This is the toothed rim of a 30:1 worm stage in a gate drive. Its worm is of hardened steel with one right-hand start, module 1.75, a 20° pressure angle, a 4.3° lead angle and a pitch diameter of 23.35 mm; the axes cross at 90°, 38 mm apart. The rim sits on a knurled iron hub, 38.08 mm across and 13 mm long, centred on the worm. It gives 28 N m in short runs and 45 N m at its peak, both ways, in semi-fluid grease. The maker needs 4,000 rims a year.

One start and 30:1 mean 30 teeth, on a pitch diameter of 76 − 23.35 = 52.65 mm. The teeth carry 28 / 0.0263 = 1,060 N while the worm slides across them, so I pair the hard steel with phosphor bronze. A blank turned from cast tube wastes little of it.

The rim is 59 mm across and 13 mm wide, with a throat of 9.9 mm radius that wraps round the worm. The hob is fed straight in, until its axis is 40.6 mm from the wheel's. It is a quarter module longer in the tooth, for clearance at the root, and leaves 0.2 mm of backlash. The flanks fall away by 0.1 mm at both faces, so that grease enters and no edge bears. A hob of the worm's own size would leave them full to the faces, so this one has a pitch diameter of 28.5 mm and is swivelled by 0.8° to suit its smaller lead angle. A new rim therefore bears at mid-width, and the contact spreads as the bronze runs in.

The bore is 38 mm, 0.08 mm under the hub's knurl, for a press fit. About 5 mm of bronze remains between the tooth roots and the bore.

CAD program (build123d, mm):

```python
"""Wheel rim. Throated and hobbed to the worm, with flanks that are eased from mid-width toward both faces"""

import math
from build123d import *

CENTRES = 38
LEAD_IN = 0.5
DRAFT = 0.7
MODULE, TEETH, PRESSURE_ANGLE, BACKLASH = 1.75, 30, 20, 0.2
END_RELIEF = 0.1  # the wheel's flanks fall away by this at its faces, so that grease enters and no edge bears
LEAD_ANGLE = 4.3
LEAD = math.pi * MODULE / math.cos(math.radians(LEAD_ANGLE))
WHEEL_D = TEETH * LEAD / math.pi
WORM_D = 2 * CENTRES - WHEEL_D
HOB_D, THROAT_R, WHEEL_OUTSIDE_D = WORM_D + 2.5 * MODULE, WORM_D / 2 - MODULE, 59
WHEEL_W, RIM_BORE = 13, 38


def taper(length, angle=DRAFT):
    return length * math.tan(math.radians(angle))


def wheel_gap(z):
    """One tooth gap in the plane z, worked out for a hob that is the worm, thicker by the backlash and a quarter module longer in the tooth. END_RELIEF adds what the larger real hob takes off toward the faces."""
    rise, lean, tip = LEAD / 2 / math.pi, taper(1, PRESSURE_ANGLE), math.sqrt((HOB_D / 2) ** 2 - z**2)

    def cut(u, side, share=1):
        """The hob's flank, u from its axis, cuts when its normal meets the pitch point; its corner goes on cutting until share is 0."""
        r = math.hypot(u, z)
        y = side * (LEAD / 4 + BACKLASH / 2 + END_RELIEF * (2 * z / WHEEL_W) ** 2 - (r - WORM_D / 2) * lean) - rise * math.atan2(z, u)
        along = share * (u - WORM_D / 2) / (side * lean * u / r - rise * z / r**2)
        return Vector(u - CENTRES, along).rotate(Axis.Z, math.degrees((along - y) / (WHEEL_D / 2) + math.pi / TEETH))

    depths = [tip - 2.5 * MODULE * k for k in (0.08, 0.3, 0.5, 0.75, 1)]
    left, right = ([cut(tip, side, 0), *(cut(u, side) for u in depths)] for side in (1, -1))
    with BuildSketch(Plane.XY.offset(z), mode=Mode.PRIVATE) as gap:
        with BuildLine():
            for flank in (left, right):
                Spline(*flank)
            Line(left[0], right[0])
            Polyline(left[-1], (left[-1] + right[-1]) * 0.55, right[-1])
        make_face()
    return gap.sketch


def bore_outline(d, z0, z1):
    """A through bore with a lead-in at each end, from z1 down to z0."""
    return [(d / 2 + LEAD_IN, z1), (d / 2, z1 - LEAD_IN), (d / 2, z0 + LEAD_IN), (d / 2 + LEAD_IN, z0)]


half = WHEEL_W / 2
with BuildPart(mode=Mode.PRIVATE) as gap:
    loft([wheel_gap((half + 0.4) * k / 4) for k in range(-4, 5)])
with BuildPart() as rim:
    with BuildSketch(Plane.XZ):
        Polygon((WHEEL_OUTSIDE_D / 2, -half), (WHEEL_OUTSIDE_D / 2, half), *bore_outline(RIM_BORE, -half, half), align=None)
        with Locations((CENTRES, 0)):
            Circle(THROAT_R, mode=Mode.SUBTRACT)
    revolve(axis=Axis.Z)
    with PolarLocations(0, TEETH):
        add(gap.part, mode=Mode.SUBTRACT)

result = rim.part
```
